Thirty copper fingers, standing in 15 pairs round a circle, grip a round contact of 49 mm diameter and carry 1250 A at 50 Hz; two of these rings keep them in place, 36,000 a year. From the tulip's axis, each finger has a notch that is open inward, with its floor at a radius of 30.5; the notches are 2.5 wide and lie 5.5 to either side of the tulip's middle. A finger is 3 thick, and the two of a pair stand 0.3 apart. Garter springs draw the fingers inward, and with no contact inside each rests on a ring with up to 26 N. The contact may enter as far as through the first ring and must not touch it. The whole tulip is 87 across, and nothing may stand out beyond that.

The ring has to space the fingers, hold them lengthwise and stop them from closing up when the contact is out. It is a flat disc of 2 mm with 15 slots cut in from its rim. Each slot is 6.4 wide for a pair that measures 6.3, and its floor at a radius of 30.5 carries the fingers' notches. As the notches are 2.5 wide, the fingers can still tilt a little on the 2 mm ring. The bore of 53 clears the contact by 2 all round and leaves a band 4 wide under the slots. With the tulip empty, that band takes 30 x 26 N / 2 pi = 124 N, or 124 / 8 mm2 = 16 MPa. The outside of 76 stays within the tulip. Stainless 304 is used because a closed ring of magnetic steel round 1250 A of alternating current would heat up. A compound die cuts bore, slots and rim in one stroke, so they stay true to each other.

The model, in FreeCAD:

```python
"""Tulip ring."""

import FreeCAD as App
import Part
from FreeCAD import Vector

TULIP_PAIRS = 15
TULIP_T = 3
TULIP_SLIT = 0.3
CAGE_T = 2
CAGE_D = 76
CAGE_BORE = 53
CAGE_SEAT = 30.5

ring = Part.makeCylinder(CAGE_D / 2, CAGE_T, Vector(0, 0, -CAGE_T / 2))
bore = Part.makeCylinder(CAGE_BORE / 2, 2 * CAGE_T, Vector(0, 0, -CAGE_T))

slot_w = 2 * TULIP_T + TULIP_SLIT + 0.1
slot = Part.makeBox(10, slot_w, 2 * CAGE_T, Vector(CAGE_SEAT, -slot_w / 2, -CAGE_T))
slots = [
    slot.rotated(Vector(0, 0, 0), Vector(0, 0, 1), i * 360 / TULIP_PAIRS)
    for i in range(TULIP_PAIRS)
]

result = ring.cut([bore] + slots)
Part.show(result)
```
